- Closes the sides and back of a plate washer's wash bay, behind the opening in its case.
- Datum: x from the bay's middle, y from the case's front, z from the base plate's top.
- Case opening: x -83 to 97; its inner face is at y 118 where z is 55, leaning back 3°. Ceiling at z 184.
- Base: M3 threads at x -94.5 and 108.5, y 130 and 160.
- A drip tray, fitted first, fills x -84.5 to 98.5 up to z 50.
- A bulkhead, fitted later, stands on the base at x 113.5.
- The plate carrier passes under the back, up to z 81.
- The head's crossbar ends at y 171 and its distributor starts at y 178. Between them, arm and tubes sweep x -29 to 42, z 108 to 175.
- It carries a splash guard (screws at x ±62, z 97) and a tool rest on the right side (y 144, z 91 and 113).
- Buffer splashes, 70% ethanol.
- Yearly need: 1,000.

Three sides of a bay can come from one sheet, which leaves no seams at the corners. I use 1.5 mm 5052-H32 aluminium, laser-cut, folded and coated white. It carries only a guard and a small rest.

- **Sides:** their inner faces stand 184 mm apart, 2 mm outside the case opening, so no edge shows in it. The front edges follow the case's 3° lean, 1 mm behind it.
- **Feet:** they turn outward, because the tray fills the space between the sides and would cover the screws.
- **Back:** it stands at y 174, between crossbar and distributor. It starts at z 90, 9 mm above the passing carrier.
- **Window:** 84 mm wide and open at the bottom, so the wall can be lowered over the arm already in place. A 6.5 mm strip above it joins the two halves.
- **Height:** 183 mm, 1 mm under the ceiling.

The part in OpenSCAD (millimetres):

```openscad
// Bay wall. The origin is on the bench, under the middle of the case's front edge;
// the datum given above lies at x -86, y 0, z 15 here.

$fn = 96;

WALL = 3;
FOOT_H = 12;
BASE_T = 3;
RIM = FOOT_H + BASE_T;
BAY_DRAFT = 3;
DECK_Z = 70;
BAY_X = -86;
BAY_LEFT = -170;
BAY_RIGHT = 12;
BAY_BACK = 115;
SPLIT_X = 10;
LINER_T = 1.5;
LINER_Y = 174;
LINER_SILL = 105;
LINER_TOP = 198;
LINER_FOOT = 14;
LINER_LEFT = BAY_LEFT - 1;
LINER_RIGHT = BAY_RIGHT + 1;
LINER_WINDOW = 84;
LINER_LINTEL = 191.5;
LINER_FEET = [for (x = [LINER_LEFT - 9.5, LINER_RIGHT + 9.5], y = [130, 160]) [x, y]];
GUARD_SCREWS = [[-62, 112], [62, 112]];
REST_Y = 140;
REST_Z = 98;
REST_SCREWS = [[4, 8], [4, 30]];

eps = 0.01;

function rise(run, angle) = run * tan(angle);

function bay_back(z) = BAY_BACK + rise(z - DECK_Z, BAY_DRAFT);

// Points of a quarter arc from angle a to angle b
function arc(centre, r, a, b) =
    let (n = $fn / 4)
    [for (i = [0 : n]) let (w = a + (b - a) * i / n) centre + r * [cos(w), sin(w)]];

t = LINER_T;
left = LINER_LEFT;
right = LINER_RIGHT;
front = bay_back(DECK_Z) + WALL + 1;
bend = LINER_Y - 2 * t;

// A side with its foot towards +x, inner face at x = 0
module side() {
    centre = [2 * t, RIM + 2 * t];
    translate([0, bend - 2, 0])
        rotate([90, 0, 0])
            linear_extrude(bend - 2 - front)
                polygon(concat(
                    [[0, LINER_TOP]],
                    arc(centre, 2 * t, 180, 270),
                    [[LINER_FOOT, RIM], [LINER_FOOT, RIM + t]],
                    arc(centre, t, 270, 180),
                    [[t, LINER_TOP]]
                ));
}

module back() {
    start = bend - 2 - eps;
    left_centre = [left + t, LINER_Y - t];
    right_centre = [right - t, LINER_Y - t];
    translate([0, 0, LINER_SILL])
        linear_extrude(LINER_TOP - LINER_SILL)
            polygon(concat(
                [[left, start]],
                arc(left_centre, t, 180, 90),
                arc(right_centre, t, 90, 0),
                [[right, start], [right + t, start]],
                arc(right_centre, 2 * t, 0, 90),
                arc(left_centre, 2 * t, 90, 180),
                [[left - t, start]]
            ));
}

// The space in front of the wall's drafted front edges
module front_cut() {
    top = LINER_TOP + 1;
    translate([left - LINER_FOOT - 1, 0, 0])
        rotate([90, 0, 90])
            linear_extrude(right - left + 2 * LINER_FOOT + 2)
                polygon([
                    [front - 10, RIM],
                    [bay_back(RIM) + WALL + 1, RIM],
                    [bay_back(top) + WALL + 1, top],
                    [front - 10, top]
                ]);
}

difference() {
    union() {
        // the two sides stand on feet
        translate([left, 0, 0]) mirror([1, 0, 0]) side();
        translate([right, 0, 0]) side();
        // the carrier passes under the back
        back();
    }

    front_cut();

    translate([0, LINER_Y + t + eps, 0])
        rotate([90, 0, 0])
            linear_extrude(t + 2 * eps) {
                // window for the head's arm and tubes
                translate([BAY_X + SPLIT_X, DECK_Z])
                    offset(r = 3)
                        square([LINER_WINDOW - 6, 2 * (LINER_LINTEL - DECK_Z) - 6], center = true);
                for (p = GUARD_SCREWS)
                    translate([BAY_X + p[0], p[1]]) circle(1.15);
            }

    for (p = REST_SCREWS)
        translate([right - eps, REST_Y + p[0], REST_Z + p[1]])
            rotate([0, 90, 0])
                cylinder(r = 1.6, h = t + 2 * eps);

    for (p = LINER_FEET)
        translate([p[0], p[1], RIM - eps])
            cylinder(r = 1.7, h = t + 2 * eps);
}
```
